A small quadcopter's arm swings out by hand and carries motor and rotor. Design its lower half. Datum: fold axis x 0, motor axis z 0, arm along +x; mm.
- Chassis: bearing hole 4.6 across, below z −5.6; a fixed post 2.3 across rises on the fold axis to z −2 and must hold the arm upright during assembly.
- Two chassis walls, 4.77 from the fold axis, stop the arm folded and at 112°. Break-out torque 0.1 N m.
- Upper half: joint at z 0; 1.4 screws at x 12.4 from above, x 49.6 from below.
- Motor 8 across, x 15 to 35, cooled by downwash; rubber ring 8 × 0.8 at x 20.
- Rotor axis x 42: bush 3 across, z −3.67 to −5.17; shaft foot z −5.5.
- To clear: motor nose 3 across; pinion 5.1 across, x 36.4 to 39.8; crown gear's hub 3 across, down to z −2.8 on the rotor axis; two motor leads 0.8 thick, from the motor's back past near screw and pin, then up the fold axis.
- Sprung pin along x: nose 2 × 3 out at the back, collar 3.2 wide at x −2.5, spring end x 4.4, tail x 5.9; travel 0.3 out, 1.5 in.
- 240,000 a year.

The fold loads come in here, so this half gets the deep root: a knuckle 9.5 mm wide and 5.6 mm deep whose heel runs out along the arm. Its flat sides are the stop faces. It is moulded in ABS, with walls of about 1 mm.

A stub 4.4 mm across and 2.2 mm long turns in the chassis. It is bored to 2.5 mm and continues inside as a sleeve up to z −2, so the post holds the arm upright before the roof is on.

Ribs cradle the motor from below and have a notch for its rubber ring. Four slots of 4 x 1.2 mm under the can let the downwash out. The bush presses into a 2.96 mm seat with a lead-in. Ribs in the knuckle guide the pin and end its travel both ways. The far screw's head sinks into a well in the ear, and a spigot round the near screw locates the upper half.

The knuckle's hollow runs on into the heel, 1.15 mm inside its sides and 1.05 mm inside its sloping underside, and the pin's rear stop goes down into that floor. With the round bore alone, the heel's lower corners near x 7.5 would be about 3 mm thick, three times the walls, and would sink or hold voids right beside the stop faces. The block between sleeve and back wall would be as thick, so it has a pocket from the joint side, x −3.6 to −2.2, 1.2 mm wide and down to z −4.55. That leaves about 1 mm round the pocket, and 1.6 mm in its back corners.

The part in FreeCAD (millimetres):

```python
"""Lower arm."""

import math

import FreeCAD as App
import Part
from FreeCAD import Vector

WALL = 0.9
RIB = 1.0
DRAFT = 0.5
PLAY = 0.2
STUB_D, STUB_LONG = 4.4, 2.2  # lower journal
PIVOT_D, SLEEVE_TOP = 2.3, -2  # a post of the chassis reaches up the stub to here, and keeps the arm upright until the shell is on
DETENT_WIDE = 2
DETENT_HIGH = 3
DETENT_TAIL = 5.9
DETENT_STEM = 1.7
COLLAR_WIDE = 3.2
COLLAR_X = -2.5
GUIDE_X = 4.4
GUIDE_THICK = 1.2
DETENT_OUT, DETENT_IN = 0.3, 1.5  # the pin's travel outward and inward from rest
ARM_LONG = 42
ARM_WALL, KNUCKLE_WALL = 0.95, 1.05
KNUCKLE_R, KNUCKLE_LONG, KNUCKLE_DOWN, KNUCKLE_BORE = 4.75, 7.5, 5.6, 3.6
ROOT_R, ROOT_FROM = 5.05, 10
TUBE_R, NECK_X, POD_R, POD_FLAT = 5.5, 32, 6.2, 5.8
HEEL_FROM, HEEL_END = 7.5, 17
HEEL_FACE = App.Placement(Vector(HEEL_FROM, 0, -KNUCKLE_DOWN), App.Rotation(Vector(0, 0, 1), Vector(0.42, 0, -1)))  # the heel's sloping underside
VENTS = 6
VENT_FIRST = 18.6
VENT_PITCH = 2.7
VENT_WIDE = 1.2
OUTLET_LONG = 4  # slots under the motor let the downwash out
POD_SLOTS = [(ARM_LONG - 3.3, 90), (ARM_LONG - 0.3, 90), (ARM_LONG, 33)]  # x and bearing
EAR_X, EAR_R, EAR_DOWN, EAR_FLOOR = 49.6, 2.5, 3, 1.8
ROOT_SCREW_X = 12.4
CRADLES, MOTOR_PINCH = (17.2, 33.5), 0.08
MOTOR_RING_X = VENT_FIRST + VENT_PITCH / 2
MOTOR_RING_GAP = 0.57
RING_GROOVE = 1.1
REGISTER_D, REGISTER_HIGH = 2.9, 0.5  # spigots round both screws locate the halves
MOTOR_D, MOTOR_LONG, MOTOR_X = 8, 20, 35  # the can, and x of its front face
MOTOR_NOSE = 3
MODULE = 0.4
PINION_TEETH = 10
SHIFT = 0.3
PINION_PITCH_R = MODULE * PINION_TEETH / 2
PINION_TIP_R = PINION_PITCH_R + (1 + SHIFT) * MODULE
TIP_CLEAR = 0.35
CROWN_WEB = 0.6
CROWN_FACE = PINION_TIP_R + TIP_CLEAR
CROWN_BACK = CROWN_FACE + CROWN_WEB
SHAFT_HOLE = 1.9
PRESS = 0.04
BUSH_D = 3
BUSH_LONG = 1.5
WASHER_THICK = 0.2
BUSH_Z = CROWN_BACK + WASHER_THICK
SMALL_SCREW = 1.4
PILOT = 0.8
X_AXIS, Z_AXIS = Vector(1, 0, 0), Vector(0, 0, 1)


def slab(x0, x1, y0, y1, z0, z1):
    return Part.makeBox(abs(x1 - x0), abs(y1 - y0), abs(z1 - z0), Vector(min(x0, x1), min(y0, y1), min(z0, z1)))


def post(x, y, z0, z1, d, draft=DRAFT):
    """A round post, d across at z0, that grows toward z1 by the draft (or shrinks, if that is negative)."""
    high = abs(z1 - z0)
    return Part.makeCone(d / 2, d / 2 + high * math.tan(math.radians(draft)), high, Vector(x, y, z0), Vector(0, 0, z1 - z0))


def lead_in(x, y, z, d, size, into):
    """The chamfer of a bore of d, whose mouth lies at z and which runs up (into = 1) or down."""
    return Part.makeCone(d / 2 + size, d / 2 - 0.1, size + 0.1, Vector(x, y, z), Vector(0, 0, into))


def rib(x0, x1, y0, y1, z0, z1, draft=DRAFT):
    """A rib of that plan at z0, that grows toward z1 by the draft."""
    long, wide, high, up = abs(x1 - x0), abs(y1 - y0), abs(z1 - z0), math.copysign(1, z1 - z0)
    grow = high * math.tan(math.radians(draft))
    wedge = Part.makeWedge(0, 0, 0, -grow, -grow, long, high, wide, wide + grow, long + grow)
    corner = Vector(min(x0, x1), max(y0, y1) if up > 0 else min(y0, y1), z0)
    wedge.Placement = App.Placement(corner, App.Rotation(X_AXIS, 90 * up))
    return wedge


def barrel(less=0.0):
    """Root, tube and gear pod of an arm as one round body; less makes the room inside."""
    waist, root, tube, pod = KNUCKLE_R - 0.1 - less, ROOT_R - less, TUBE_R - less, POD_R - less
    points = [(ARM_LONG + pod, 0), (1, 0), (1, waist), (KNUCKLE_LONG, waist), (ROOT_FROM, root), (ROOT_FROM + 3, tube), (NECK_X, tube)]
    outline = Part.makePolygon([Vector(x, y, 0) for x, y in points])
    neck = Part.BSplineCurve()
    neck.interpolate(Points=[Vector(NECK_X, tube, 0), Vector(ARM_LONG, pod, 0)], InitialTangent=X_AXIS, FinalTangent=X_AXIS)
    nose = Part.ArcOfCircle(Part.Circle(Vector(ARM_LONG, 0, 0), Z_AXIS, pod), 0, math.pi / 2)
    profile = Part.Wire(outline.Edges + [neck.toShape(), nose.toShape()])
    return Part.Face(profile).revolve(Vector(0, 0, 0), X_AXIS, 360)


def knuckle_outline(radius, end, z):
    back = Part.Arc(Vector(0, radius, z), Vector(-radius, 0, z), Vector(0, -radius, z)).toShape()
    sides = Part.makePolygon([Vector(0, -radius, z), Vector(end, -radius, z), Vector(end, radius, z), Vector(0, radius, z)])
    return Part.Wire([back] + sides.Edges)


def knuckle(high, long, radius=KNUCKLE_R):
    less = high * math.tan(math.radians(DRAFT))
    return Part.makeLoft([knuckle_outline(radius, long, 0), knuckle_outline(radius - less, long - less, -high)], True, True)


def trim_heel(body, inset=0.0):
    """Cut away what lies beyond the heel's sloping face, or beyond a plane inset from it."""
    beyond = Part.makeBox(60, 40, 20, Vector(-30, -20, -inset))
    beyond.Placement = HEEL_FACE
    return body.cut(beyond)


def arm_room():
    """The hollow of an arm half, before its ribs and bosses."""
    room = barrel(ARM_WALL).translated(Vector(0.01, 0, 0))
    room = room.common(slab(0, 60, -10, 10, 0, -(POD_FLAT - ARM_WALL)))
    # it runs on into the heel, and keeps the wall even under the sloping face
    hollow = trim_heel(knuckle(KNUCKLE_DOWN - KNUCKLE_WALL, HEEL_END, KNUCKLE_BORE), KNUCKLE_WALL)
    return room.fuse(hollow).removeSplitter()


def slot(x, bearing, start, low):
    """A cooling slot with round ends, open downward and outward."""
    cutter = Part.makeBox(8, VENT_WIDE, 8, Vector(start, -VENT_WIDE / 2, low - 8))
    cutter = cutter.makeFillet(VENT_WIDE / 2 - 0.1, cutter.Edges)
    cutter.Placement = App.Placement(Vector(x, 0, 0), App.Rotation(Z_AXIS, bearing))
    return cutter


def slot_outline(x0, x1, r, z):
    """A slot along x, with its round ends centred at x0 and x1."""
    return Part.Wire([
        Part.Arc(Vector(x0, r, z), Vector(x0 - r, 0, z), Vector(x0, -r, z)).toShape(),
        Part.LineSegment(Vector(x0, -r, z), Vector(x1, -r, z)).toShape(),
        Part.Arc(Vector(x1, -r, z), Vector(x1 + r, 0, z), Vector(x1, r, z)).toShape(),
        Part.LineSegment(Vector(x1, r, z), Vector(x0, r, z)).toShape(),
    ])


def arm_fittings():
    """Motor cradles, bulkhead, bush seat and screw boss of an arm half."""
    parts = [rib(x - RIB / 2, x + RIB / 2, -6, 6, 0, -6) for x in (*CRADLES, MOTOR_X + 0.1 + RIB / 2)]
    parts.append(rib(ROOT_SCREW_X, CRADLES[1], -WALL / 2, WALL / 2, 0, -6))
    parts.append(post(ROOT_SCREW_X, 0, 0, -6, 3.6))
    parts.append(post(ARM_LONG, 0, -(BUSH_Z + 0.1), -6, BUSH_D + 1.8))
    fittings = parts[0].multiFuse(parts[1:]).removeSplitter()
    fittings = fittings.common(barrel(ARM_WALL / 2))
    fittings = fittings.common(slab(0, 60, -10, 10, 0, -(POD_FLAT - 0.4)))
    can = Part.makeCylinder((MOTOR_D - MOTOR_PINCH) / 2, MOTOR_LONG + 0.15, Vector(MOTOR_X - MOTOR_LONG - 0.05, 0, 0), X_AXIS)
    nose = Part.makeCylinder(MOTOR_NOSE / 2 + 0.1, 2, Vector(MOTOR_X, 0, 0), X_AXIS)
    return fittings.cut(can).cut(nose)


def ring_groove():
    return Part.makeCylinder(MOTOR_D / 2 + MOTOR_RING_GAP, RING_GROOVE, Vector(MOTOR_RING_X - RING_GROOVE / 2, 0, 0), X_AXIS)


def detent_ribs():
    """The seat of the pin's collar, the guide of its stem and the stop behind it."""
    top = -(KNUCKLE_DOWN - ARM_WALL / 2)
    seat, stop, half = COLLAR_X - DETENT_OUT, DETENT_TAIL + DETENT_IN, COLLAR_WIDE / 2 + 0.3
    stop_foot = -4.8  # it reaches the floor of the heel's hollow
    ribs = rib(seat - GUIDE_THICK, seat, -half, half, 0, top).multiFuse([
        rib(GUIDE_X, GUIDE_X + GUIDE_THICK, -half, half, 0, top),
        rib(stop, stop + 1.2, -1.2, 1.2, 0, stop_foot),
    ])
    # lead-ins for the collar and the spring
    points = [(seat - 0.25, 0), (GUIDE_X + 0.25, 0), (GUIDE_X - 0.1, -0.7), (seat + 0.1, -0.7), (seat - 0.25, 0)]
    profile = Part.makePolygon([Vector(x, -half - 1, z) for x, z in points])
    return ribs.cut(Part.Face(profile).extrude(Vector(0, 2 * (half + 1), 0)))


def detent_bores():
    """The window that guides the pin's flat nose, and the eye of its stem."""
    wide, high = (DETENT_WIDE + PLAY) / 2, (DETENT_HIGH + PLAY) / 2
    eye = Part.makeCylinder((DETENT_STEM + PLAY) / 2, GUIDE_THICK + 0.7, Vector(GUIDE_X - 0.5, 0, 0), X_AXIS)
    return [slab(-KNUCKLE_R - 1, COLLAR_X, -wide, wide, -high, high), eye]


def pivot_bore():
    return post(0, 0, SLEEVE_TOP, -KNUCKLE_DOWN - STUB_LONG - 1, PIVOT_D + PLAY)


def bush_seat():
    """A seat with a lead-in and a shoulder, and the shaft's hole behind it."""
    r, end = (BUSH_D - PRESS) / 2, BUSH_Z + BUSH_LONG
    points = [(0, BUSH_Z), (r + 0.3, BUSH_Z), (r, BUSH_Z + 0.3), (r, end), (SHAFT_HOLE / 2, end), (SHAFT_HOLE / 2, 7), (0, 7), (0, BUSH_Z)]
    profile = Part.makePolygon([Vector(x, 0, -z) for x, z in points])
    seat = Part.Face(profile).revolve(Vector(0, 0, 0), Z_AXIS, 360)
    return seat.translated(Vector(ARM_LONG, 0, 0))


def ear(high):
    less = high * math.tan(math.radians(1))
    lug = Part.makeLoft([slot_outline(EAR_X - 2, EAR_X, EAR_R, 0), slot_outline(EAR_X - 2, EAR_X, EAR_R - less, -high)], True, True)
    return lug.makeFillet(0.3, [e for e in lug.Edges if e.CenterOfMass.z < -high + 0.01])


def ear_screw_well():
    return post(EAR_X, 0, -EAR_FLOOR, -7, 2.9, 1)


def make_lower_arm():
    arm = barrel().common(slab(0, 60, -10, 10, 0, -POD_FLAT))
    heel = trim_heel(knuckle(KNUCKLE_DOWN, HEEL_END))
    arm = arm.fuse(heel).removeSplitter()
    arm = arm.fuse(ear(EAR_DOWN)).removeSplitter()
    stub_end = -KNUCKLE_DOWN - STUB_LONG
    stub = Part.makeCylinder(STUB_D / 2, STUB_LONG, Vector(0, 0, stub_end))
    stub = stub.makeChamfer(0.3, [e for e in stub.Edges if e.CenterOfMass.z < stub_end + 0.01])
    arm = arm.fuse(stub).removeSplitter()
    arm = arm.cut(arm_room())
    arm = arm.fuse(post(0, 0, SLEEVE_TOP, 0.5 - KNUCKLE_DOWN, STUB_D))  # sleeve round the chassis's post
    arm = arm.fuse(rib(-KNUCKLE_BORE - 0.3, 0, -COLLAR_WIDE / 2, COLLAR_WIDE / 2, SLEEVE_TOP, 0.5 - KNUCKLE_DOWN)).removeSplitter()
    arm = arm.cut([pivot_bore(), lead_in(0, 0, stub_end, PIVOT_D + PLAY + 0.1, 0.2, 1)])
    arm = arm.fuse(arm_fittings()).removeSplitter()
    arm = arm.fuse([detent_ribs(), post(ROOT_SCREW_X, 0, 0, REGISTER_HIGH, REGISTER_D, -3)]).removeSplitter()
    arm = arm.cut([bush_seat(), ring_groove(), ear_screw_well(), post(EAR_X, 0, 0, -2, SMALL_SCREW + PLAY, -DRAFT), *detent_bores()])
    arm = arm.cut(rib(-KNUCKLE_BORE, -STUB_D / 2, -0.6, 0.6, KNUCKLE_WALL - KNUCKLE_DOWN, 0))  # pocket between sleeve and back wall, against sinks
    arm = arm.cut(post(EAR_X, 0, 0, -REGISTER_HIGH - 0.1, REGISTER_D + 0.1, -3))
    arm = arm.cut(post(ROOT_SCREW_X, 0, REGISTER_HIGH, -3.8, PILOT * SMALL_SCREW, -0.25))
    for side in (-1, 1):
        arm = arm.cut([slot(x, side * bearing, 3.6, -2.9) for x, bearing in POD_SLOTS])
    reach = (OUTLET_LONG - VENT_WIDE) / 2
    for k in range(2, VENTS):
        outlet = Part.Face(slot_outline(-reach, reach, VENT_WIDE / 2, 0)).extrude(Vector(0, 0, -POD_R))
        outlet.Placement = App.Placement(Vector(VENT_FIRST + k * VENT_PITCH, 0, 0), App.Rotation(Z_AXIS, 90))
        arm = arm.cut(outlet)
    return arm.removeSplitter()


result = make_lower_arm()
Part.show(result)
```
